In a suction pool cleaner a rocking flapper shuts two water tubes in turn. This part joins the tubes to the valve chamber and gives the flapper its two landings. Datum: the flapper's axis; z up the tubes, y across both.

- ASA tubes, 32 mm outside, fixed for good: axes at y = ±22, ends at z = 20.
- Flapper: nose radius 4 on the axis, sides 18° from its middle, 46 wide, 74 long, with 0.3 of play a side at its trunnions. It stops and seals after 8° each way; suction should hold little of its face.
- Chamber below: side walls end along a V, 28° each side of z. Each carries a tongue 4.5 high, outer face 28.6 to 29 from the middle; 61 over all. The tubes lean 50° to the floor: a back wall, crowned to a radius of 92 outside, at 71° to the floor and 101 behind the axis at the sill's height, ends the V's leg at -y, and a level sill 80.4 below the axis ends the other.
- Two barbed forks, 19 × 3, split by a slot 5.2 wide at the tips and 3.8 at its root, at y = ±48.5: tips at z = 16, barb shoulders at z = 21.5, 0.8 proud each side.
- Haul of 100 N along the tubes; a 16 mm ball must pass.
- Sun, chlorine; 50,000 a year.

The seat has to hold tubes, forks and chamber in line and still come out of a mould. I use ASA, which stands sun and bonds with solvent. The mould's halves part left and right, two cores form the tube sockets and the forks' slots from above, and one core forms the V from below.

The V's walls are 3.4 mm thick at 28°. Only a raised ring round each port, 1.8 mm wide and lying at 26°, touches the flapper, so the shut tube pulls on little more than the port. The ports stop at z = -53, which keeps the rings within the flapper's 74 mm. The notch has a radius of 4.15 and clears the nose by 0.15; the trunnions' play lets suction draw the flapper across that gap on to the ring.

Each tube socket is 18 mm deep with a shoulder, and behind it the port is 30.6 mm across. At 100 N the cement sees well under 0.1 MPa. Cross ribs beside each socket carry the fork's slots. The barbs catch behind the second rib, and a middle spine ties the ribs together.

The model, in build123d:

```python
"""Valve seat."""

import functools
import math
from build123d import *

DRAFT, FIT_DRAFT = 0.7, 0.55  # on faces that steel draws along, and on those that fit
WALL = 2.8  # of the chamber's back wall
CEMENT_GAP = 0.05
LEAN = 50  # tubes to floor
APEX_Y, APEX_Z = 60, 111
TUBE_D = 32
TUBE_OFF = 22  # each tube from the middle
SOCKET_D, SOCKET_DEPTH = 37.2, 18
PORT_D = 30.6  # bore behind a socket
BODY_TOP = 38
FLANGE_D, FLANGE_Z, FLANGE_T = 131, 27, 3.2
BODY_W, BODY_BEVEL, SEAT_T = 61, (2, 3.6), 3.4
SEAT_ANGLE = 28  # each side of the V from the tubes' direction
RING_ANGLE, RING_LAND, PORT_END = 26, 1.8, -53  # the raised ring round each port, on which the flapper lands
NOTCH_R = 4.15
CHAMBER_W = 52.6
SILL_Z = 30.6
LIP, LAP, TONGUE_W, TONGUE_TAPER = 0.8, 4.5, 57.2, 0.4  # the seat is cemented on to the body by tongue and groove, where angled cores would make both as one
BACK_Y, BACK_LEAN, BACK_R = -41, 71, 92  # the crowned wall that closes the V
RIB_T = 2.6
BAR_W, BAR_T, BAR_PLAY = 19, 3, 0.15
BAR_OFF = 48.5
RIB_STEPS = (3, 15, 24)  # cross ribs from a tube socket's mouth
RIB_FRONT_W, RIB_ROOT_W, RIB_OFF = 28, 33, 52.8
SLOT_FUNNEL = 1
ON_BASE = (Align.CENTER, Align.CENTER, Align.MIN)
TUBES = Pos(0, APEX_Y, APEX_Z) * Rot(LEAN - 90, 0, 0)


def sin(angle):
    return math.sin(math.radians(angle))


def cos(angle):
    return math.cos(math.radians(angle))


def tan(angle):
    return math.tan(math.radians(angle))


SLOPE, FIT_SLOPE = tan(DRAFT), tan(FIT_DRAFT)


def turned(*outline):
    """A round body from its outline in radius and height."""
    with BuildPart() as body:
        with BuildSketch(Plane.XZ):
            Polygon(*outline, align=None)
        revolve(axis=Axis.Z)
    return body.part


def leaf(outline, thickness):
    """A plate about its outline's plane that thins toward both sides, away from a parting at x = 0."""
    box = outline.bounding_box()
    reach = box.max.X + 1
    edge = thickness / 2 - SLOPE * reach
    with BuildPart() as plate:
        with BuildSketch(Plane.XZ):
            Polygon((-reach, -edge), (0, -thickness / 2), (reach, -edge), (reach, edge), (0, thickness / 2), (-reach, edge), align=None)
        extrude(amount=box.size.Y + abs(box.center().Y), both=True)
        extrude(outline, amount=thickness, both=True, mode=Mode.INTERSECT)
    return plate.part


def both_sides(half):
    """The corners of a symmetric outline from those of its right half."""
    return [*half, *[(-x, y) for x, y in reversed(half) if x]]


def wedge(nose_r, half_angle, length):
    """A V with a round nose at the origin, opening toward -y."""
    x, y = nose_r * cos(half_angle), nose_r * sin(half_angle)
    far = (x + length * sin(half_angle), y - length * cos(half_angle))
    with BuildSketch() as outline:
        with BuildLine():
            Polyline((x, y), far, (-far[0], far[1]), (-x, y))
            ThreePointArc((-x, y), (0, nose_r), (x, y))
        make_face()
    return outline.sketch


TUBES_SIDE = Plane(TUBES * Plane.YZ.location)
BACK = Pos(0, BACK_Y, FLANGE_Z + FLANGE_T) * Rot(BACK_LEAN - 90, 0, 0)


def back_wall(radius):
    with BuildPart() as crown:
        with Locations(BACK * Pos(0, BACK_R, 0) * Rot(0, 0, 90)):
            Cylinder(radius, 400)
    return crown.part


def vee(nose_r, half_angle=SEAT_ANGLE, reach=FLANGE_D):
    """All that lies within the V of the two seats, or of a parallel to them."""
    with BuildPart() as prism:
        extrude(TUBES_SIDE * wedge(nose_r, half_angle, 300), amount=reach, both=True)
    return prism.part


def tongue(less=0.0):
    """The body's side of the joint: a rebate along each side wall takes the seat's apron."""
    top = NOTCH_R + LIP - less
    with BuildPart() as joint:
        add(vee(top, reach=TONGUE_W / 2 + TONGUE_TAPER - less))
        for end in (0, -1):
            side = joint.faces().sort_by(Axis.X)[end]
            chamfer(side.edges(), LAP, TONGUE_TAPER, reference=side)
        add(vee(top - LAP))
    return joint.part


def housing():
    """The outside of the valve chamber: a bevelled V, closed by the crowned back wall."""
    with BuildPart() as box:
        extrude(TUBES_SIDE * wedge(NOTCH_R + SEAT_T, SEAT_ANGLE, 160), amount=BODY_W / 2, both=True, taper=DRAFT)
        for end in (0, -1):
            side = box.faces().sort_by(Axis.X)[end]
            chamfer(side.edges(), *BODY_BEVEL, reference=side)
        add(back_wall(BACK_R), mode=Mode.INTERSECT)
        split(bisect_by=Plane.XY.offset(FLANGE_Z + 1))
    return box.part


def between_walls(less):
    """The room between the side walls, above the sill"""
    with BuildPart() as room:
        with BuildSketch(Plane.XY.offset(SILL_Z)):
            Polygon(*both_sides([(CHAMBER_W / 2 - less + (y - BACK_Y) * FIT_SLOPE, y) for y in (BACK_Y, BACK_Y + 2 * BACK_R)]), align=None)
        extrude(amount=APEX_Z)
    return room.part


def chamber(less=0.0):
    """That room, closed by the back wall"""
    with BuildPart() as room:
        add(between_walls(less))
        with BuildPart(mode=Mode.INTERSECT):
            add(back_wall(BACK_R - WALL - less))
            Box(FLANGE_D, BACK_Y + 2 * BACK_R, 4 * APEX_Z, align=(Align.CENTER, Align.MIN, Align.CENTER))
    return room.part


def tube_bore(length):
    """A tapered cement socket with its mouth on z = 0, and the port behind its shoulder."""
    seat = TUBE_D / 2 + CEMENT_GAP
    wide = seat + SOCKET_DEPTH * FIT_SLOPE
    port_end = PORT_D / 2 - (length - SOCKET_DEPTH) * tan(1)
    return turned((0, 0), (wide + 0.4, 0), (wide, 0.5), (seat, SOCKET_DEPTH), (PORT_D / 2, SOCKET_DEPTH), (port_end, length), (0, length))


def bar_socket():
    """Three cross ribs on the -y tube's socket, whose mouth is on z = 0."""
    with BuildSketch() as outline:
        Polygon(*both_sides([(0, -RIB_OFF), (RIB_FRONT_W / 2, -RIB_OFF + 0.6), (RIB_ROOT_W / 2, -TUBE_OFF - 4)]), align=None)
        fillet(outline.vertices().group_by(Axis.Y)[1], 2.5)
    with BuildPart() as ribs:
        with Locations([(0, 0, z) for z in RIB_STEPS]):
            add(leaf(outline.sketch, RIB_T))
    return ribs.part


def fork_slots():
    """The ways of a fork's two prongs through the first two cross ribs, with a funnel in the first."""
    half, funnel = BAR_T / 2 + BAR_PLAY, RIB_STEPS[0] + RIB_T / 4
    with BuildPart() as slots:
        for side in (1, -1):
            with BuildSketch(Plane.YZ.offset(side * RIB_T / 2)):
                with Locations((-BAR_OFF, 0)):
                    Polygon(*both_sides([(half + SLOT_FUNNEL, 0), (half + SLOT_FUNNEL, RIB_STEPS[0] - RIB_T / 2), (half, funnel), (half, RIB_STEPS[1] + RIB_T)]), align=None)
            extrude(amount=side * (BAR_W / 2 + BAR_PLAY - RIB_T / 2))
    return slots.part


def spine(end):
    """The rib that a fork straddles, run out to the given corners."""
    with BuildPart() as rib:
        with BuildSketch(Plane.YZ):
            Polygon((-TUBE_OFF, RIB_STEPS[0]), (-RIB_OFF + 0.2, RIB_STEPS[0]), (-RIB_OFF + 0.2, RIB_STEPS[2] + 2), *end, align=None)
        extrude(amount=RIB_T / 2, both=True)
    return rib.part


SEAT_MOUTHS = [Pos(0, 0, BODY_TOP) * Rot(0, 180, turn) for turn in (0, 180)]
PORT_LENGTH, SOCKET_LENGTH = BODY_TOP - PORT_END, BODY_TOP + 65


def seat_rings():
    """Only these touch the flapper, so that the shut tube's suction holds little of its face"""
    r = PORT_D / 2 + RING_LAND
    with BuildPart() as rings:
        with Locations([(0, y, BODY_TOP - SOCKET_DEPTH) for y in (TUBE_OFF, -TUBE_OFF)]):
            length = PORT_LENGTH - SOCKET_DEPTH + RING_LAND + 1
            add(turned((0, 0), (r, 0), (r - length * tan(1), -length), (0, -length)))
        add(TUBES.inverse() * vee(NOTCH_R, RING_ANGLE), mode=Mode.SUBTRACT)
    return rings.part


@functools.cache
def seat_underside():
    """What the body and the chamber take of the V, in the tubes' frame."""
    with BuildPart() as room:
        add(tongue())
        add(chamber(CEMENT_GAP), mode=Mode.SUBTRACT)
        add(vee(NOTCH_R, reach=TONGUE_W / 2 - TONGUE_TAPER))
        with Locations((0, 0, SILL_Z + CEMENT_GAP)):
            Box(2 * FLANGE_D, 4 * FLANGE_D, 2 * FLANGE_D, align=(Align.CENTER, Align.CENTER, Align.MAX))
        add(TUBES * seat_rings(), mode=Mode.SUBTRACT)
    return TUBES.inverse() * room.part


@functools.cache
def make_valve_seat():
    """The two sloping seats with the flapper's notch between them, and the sockets of tubes and forks."""
    with BuildPart() as seat:
        add(TUBES.inverse() * housing())
        with Locations(SEAT_MOUTHS):
            with Locations(Pos(0, -TUBE_OFF, 0) * Rot(0, 0, 90)):
                Cylinder(SOCKET_D / 2, SOCKET_LENGTH, align=ON_BASE)
            add(bar_socket())
        with Locations(SEAT_MOUTHS[0]):
            add(spine([(-46.5, BODY_TOP + 71), (-TUBE_OFF, BODY_TOP + 60)]))
            Box(RIB_T, TUBE_OFF, BODY_TOP - NOTCH_R, align=ON_BASE)
        with Locations(SEAT_MOUTHS[1]):
            add(spine([(-42, BODY_TOP + 63), (-TUBE_OFF, BODY_TOP + 60)]))
        add(seat_underside(), mode=Mode.SUBTRACT)
        with Locations(SEAT_MOUTHS):
            add(Pos(0, -TUBE_OFF, 0) * tube_bore(PORT_LENGTH), mode=Mode.SUBTRACT)
            add(fork_slots(), mode=Mode.SUBTRACT)
    return seat.part


result = make_valve_seat()
```
